Design the cross-member at the top of a lifting frame. It spans two posts and takes the crane hook's pull in its middle. Measure from mid-length.

- Posts, 40 mm square, are joined to its underside at ±392 mm.
- A hook yoke is joined to its top, touching it as far as ±37 mm along the bar.
- The pull is 8.63 kN upward at the yoke, shared equally by the posts.
- Two cord clips sit on the rear face at 160 and 320 mm on one side, each held by an M4 screw 11 mm above the bar's centre line.
- Its height adds to the headroom that the crane needs, so keep it low.
- 120 a year, for indoor workshops.

Treated as free to turn at the posts, the bar carries 4.32 kN × 0.355 m = 1.53 kN m at the yoke's edge. The welded posts only relieve this.

A stock box section of S355, 45 × 45 × 5 mm, has 8.9 cm³ and sees 173 MPa, half its yield. It adds only 45 mm to the headroom.

Sawn to 850 mm, it runs 13 mm past each post's outer face, which leaves room for a weld all round. The clip screws are tapped straight into the rear wall: 5 mm holds seven turns of M4, so no nuts are needed inside a closed section. Both holes lie well away from the middle, where the bending is greatest.

The part in build123d (millimetres):

```python
"""Top bar."""

from build123d import *

X = Vector(1, 0, 0)
Z = Vector(0, 0, 1)
CUT = Mode.SUBTRACT
TOP, TOP_WALL, TOP_R, TOP_L = 45, 5, 7, 850
CLIP_YS = (320, 160)
CLIP_SCREW_AT = 11


def rod(d, length, start=(0, 0, 0), way=Z, mode=Mode.ADD):
    """A round boss that begins at start, or one at each of a list of starts."""
    with Locations(*[Plane(at, z_dir=way) for at in (start if isinstance(start, list) else [start])]):
        Cylinder(d / 2, length, align=(Align.CENTER, Align.CENTER, Align.MIN), mode=mode)


def bore(d, length, start=(0, 0, 0), way=Z):
    rod(d, length, start, way, CUT)


def rounded(width, height, radius, plane=Plane.XY, at=(0, 0), wall=0):
    with BuildSketch(plane) as sketch:
        with Locations(at):
            RectangleRounded(width, height, radius)
            if wall:
                RectangleRounded(width - 2 * wall, height - 2 * wall, radius - wall, mode=CUT)
    return sketch.sketch


TOP_TAPS = [(-TOP / 2, y, CLIP_SCREW_AT) for y in CLIP_YS]

with BuildPart() as part:
    extrude(rounded(TOP, TOP, TOP_R, Plane.XZ, wall=TOP_WALL), TOP_L / 2, both=True)
    bore(4, TOP_WALL, TOP_TAPS, X)

result = part.part
```
